The outlet nozzle of a pool cleaner is turned by hand to set its path. A collar round its upper half hides the gap to the shell and shows the angle. x counts along the nozzle's axis from the cleaner's middle; radii and heights are from that axis, mm.

- Nozzle: radius 40.5 at x 141, 38.7 at x 181.5; it carries a pointer and turns 40° each way from the top. The angle must be readable to 10°.
- Shell: end wall at x 112, leaning back 2° above the shoulder and roofed by a handle; flat shoulder at height 4, 3 thick, with two slots, x 116.8 to 127.2, from 52.6 to 56 each side.
- To be covered: a half tunnel of radius 38.3, up to x 124.
- A swinging panel leaves a radius of 46.5 free beyond x 144.
- Fitted from above, no loose fasteners.
- Sun and chlorine; light knocks only. 100,000 a year.

A visible part that only takes knocks can be a thin shell: ASA, 2.2 mm (2.1 mm in the cone), injection moulded and parted along its inner edge.

It is a half ring standing on the shoulder. At the back its outer radius is 56 mm, which brings its sides over the slots and covers the tunnel. The end wall leans away from its back edge, so a slit up to 2.7 mm wide stays open at the top, out of sight under the handle. From x 131 it narrows as a cone to 43.3 mm at the mouth, 3 mm inside the panel's opening; at x 144, where the panel begins, its radius is 45.7 mm and it clears by 0.8 mm. The mouth's inner radius of 41.1 mm leaves 0.9 mm round the nozzle, which has tapered to 40.2 mm there, so the collar never drags on the setting.

Two tabs, 10 mm wide, drop through the slots and catch about 0.6 mm under the 3 mm shoulder. Their sloped tips lead them in.

Nine ticks are sunk into the cone every 10° from −40° to +40°. Those at 0°, 20° and 40° are 7.7 mm long on the slope, the others 3.8 mm, so the scale reads without figures.

The mould opens up and down. Ticks cut straight toward the axis would hook over the steel, by 0.2 mm at 40°, so the upper wall of every tick leans 1° past the mould's draw, which widens those at 40° by 0.3 mm. Tabs set 0.1 mm further in would lie under an overhang of the ring's lower edge, so their outer faces come out flush with the ring, to 55.9 mm, which still leaves 0.1 mm in the slots.

The part in FreeCAD (millimetres):

```python
"""Nozzle collar. x counts as in the brief; z counts from the ground, and the nozzle's axis lies at z = 123."""

import math
import FreeCAD as App
import Part
from FreeCAD import Vector

WALL = 3
DRAFT = 1
CORE_DRAFT = 0.6  # the half ring's end faces
BOTH = (1, -1)
HUMP_X = 112
PLINTH_Z = 127
PUMP_Z = 123
COLLAR_FRONT, COLLAR_KNEE, COLLAR_R, COLLAR_MOUTH_R, COLLAR_T = 148, 131, 56, 41.1, 2.2
COLLAR_TAB = (117, 127)
TICK_STEP, TICK_LONG, TICK_SHORT = 10, 6, 3
NOZZLE_RANGE = 40


def taper(length, angle):
    return length * math.tan(math.radians(angle))


def outline(points):
    """A polygon."""
    return Part.Face(Part.makePolygon(points + points[:1]))


def rectangle(half_x, half_y, z, x):
    corners = [Vector(x + i * half_x, j * half_y, z) for i, j in ((-1, -1), (1, -1), (1, 1), (-1, 1))]
    return Part.makePolygon(corners + corners[:1])


def block(half_x, half_y, z0, z1, draft, x):
    """A drafted block that has these sizes at z0 and shrinks toward z1."""
    less = taper(abs(z1 - z0), draft)
    return Part.makeLoft([rectangle(half_x, half_y, z0, x), rectangle(half_x - less, half_y - less, z1, x)], True, True)


FORE = Vector(1, 0, 0)
FAR = Vector(0, 1, 0)
UP = Vector(0, 0, 1)
PUMP = App.Placement(Vector(0, 0, PUMP_Z), App.Rotation(FAR, UP, FORE, "ZXY"))  # lays what is drawn about Z along the nozzle's axis


def collar_body(inset):
    r, mouth = COLLAR_R - inset, COLLAR_MOUTH_R + COLLAR_T - inset
    back, front = HUMP_X + 0.3 - inset, COLLAR_FRONT + inset
    knee = Vector(r, 0, COLLAR_KNEE - inset / 4)
    shoulder = Vector(mouth, 0, COLLAR_FRONT - 1 - inset / 4)

    # the knee is rounded
    knee_r = 12 - inset
    turn = math.atan2(knee.x - shoulder.x, shoulder.z - knee.z)
    reach = knee_r * math.tan(turn / 2)
    start = Vector(r, 0, knee.z - reach)
    middle = Vector(r - knee_r + knee_r * math.cos(turn / 2), 0, start.z + knee_r * math.sin(turn / 2))
    end = Vector(r - reach * math.sin(turn), 0, knee.z + reach * math.cos(turn))

    lines = Part.makePolygon([end, shoulder, Vector(mouth, 0, front), Vector(0, 0, front), Vector(0, 0, back), Vector(r, 0, back), start])
    profile = Part.Face(Part.Wire(lines.Edges + [Part.Arc(start, middle, end).toShape()]))
    return profile.revolve(Vector(0, 0, 0), UP, 360).transformed(PUMP.toMatrix())


under = PLINTH_Z - WALL - 0.1
part = collar_body(0).cut(collar_body(COLLAR_T))
part = part.common(block((COLLAR_FRONT - HUMP_X - 0.4) / 2, COLLAR_R + 2, PLINTH_Z, PLINTH_Z + COLLAR_R, CORE_DRAFT, (COLLAR_FRONT + HUMP_X + 0.3) / 2))

# snap tabs; their outer faces start at the ring's lower edge, so that it doesn't overhang them in the mould
y = COLLAR_R - 0.1
tab = [(y - 1.9, PLINTH_Z + 1), (y - 1, PLINTH_Z + 1), (y - 0.03, PLINTH_Z), (y, under), (y + 0.7, under), (y + 0.7, under - 0.6), (y - 0.6, under - 3.5), (y - 1.6, under - 3.5)]
tabs = [outline([Vector(COLLAR_TAB[0], s * u, z) for u, z in tab]).extrude(FORE * (COLLAR_TAB[1] - COLLAR_TAB[0])) for s in BOTH]
part = part.multiFuse(tabs).removeSplitter()

# ticks of the nozzle's scale; their upper walls lean past the mould's draw, which is upward
r = COLLAR_MOUTH_R + COLLAR_T
fall = (COLLAR_R - r) / (COLLAR_FRONT - 1 - COLLAR_KNEE)
ticks = []
for angle in range(-NOZZLE_RANGE, NOZZLE_RANGE + 1, TICK_STEP):
    length = TICK_SHORT if angle % (2 * TICK_STEP) else TICK_LONG
    section = [Vector(r + fall + h, s * (0.4 + taper(h + 0.3, max(s * angle, 0) + DRAFT)), COLLAR_FRONT - 2) for s, h in ((-1, 2), (-1, -0.3), (1, -0.3), (1, 2))]
    tick = outline(section).extrude(Vector(fall * length, 0, -length))
    spin = App.Placement(Vector(0, 0, 0), App.Rotation(UP, 90 - angle))
    ticks.append(tick.transformed((PUMP * spin).toMatrix()))

result = part.cut(ticks)
Part.show(result)
```
